Twenty of these are needed a year, to hold two robot chassis plates 36 mm apart and to carry a side wall. Measured from the wall's inner face, an M3 screw comes through each plate 5 mm in and reaches 6 mm past the plate. At mid-height, in line with those screws, the wall has an M3 stud 16 mm long, with a flange 4.5 mm across and 1 mm high at its root. A lock nut 4 mm high goes on the stud's far end. A battery strap ends 7 mm to one side of the screws' line. Bumps put about 7 N sideways on the post's top.

The post is a 36 mm length of 10 x 10 mm aluminium 6061, milled square at the ends because its length sets the gap between the plates. Half its width is 5 mm, so it stands 2 mm clear of the battery strap. The 7 N load is small for this section; the threads and the stud set its size.

Each end has an M3 thread 7.5 mm deep over a 9.5 mm core hole, so the 6 mm of screw never reaches the bottom. The two core holes stay well clear of the cross hole at mid-height.

That cross hole is 3.4 mm for the wall's stud. A recess 5 mm across and 1.5 mm deep swallows the stud's flange, so the wall lies flat on the post. With 10 mm of depth, 6 mm of stud is left for the 4 mm lock nut. Both ends are alike, so the post fits either way up.

The model, in FreeCAD:

```python
"""Corner post, lying on its side: its length runs along x, and the wall's inner face is at z = 0, over it."""

import FreeCAD as App
import Part
from FreeCAD import Vector

PITCH = {2: 0.4, 2.5: 0.45, 3: 0.5, 8: 0.75, 12: 0.5}
CLEAR = {2: 2.4, 2.5: 2.9, 3: 3.4}
TAP_DEEP = 7.5  # blind M3 threads
DRILL_DEEP = 9.5  # their core holes
POST_H = 36
POST_W = 10
STUD_RECESS_D, STUD_RECESS_DEEP = 5, 1.5
DOWN = Vector(0, 0, -1)


def tapped_hole(d, thread, core, pos, direction):
    """A blind thread and its core hole, from pos along direction."""
    hole = Part.makeCylinder(d / 2, thread, pos, direction)
    return hole.fuse(Part.makeCylinder((d - PITCH[d]) / 2, core, pos, direction))


post = Part.makeBox(POST_H, POST_W, POST_W, Vector(-POST_H / 2, -POST_W / 2, -POST_W))

# for the panel's stud
post = post.cut(Part.makeCylinder(CLEAR[3] / 2, POST_W, Vector(0, 0, 0), DOWN))
post = post.cut(Part.makeCylinder(STUD_RECESS_D / 2, STUD_RECESS_DEEP, Vector(0, 0, 0), DOWN))

for s in (-1, 1):
    end = Vector(s * POST_H / 2, 0, -POST_W / 2)
    post = post.cut(tapped_hole(3, TAP_DEEP, DRILL_DEEP, end, Vector(-s, 0, 0)))

result = post
Part.show(result)
```
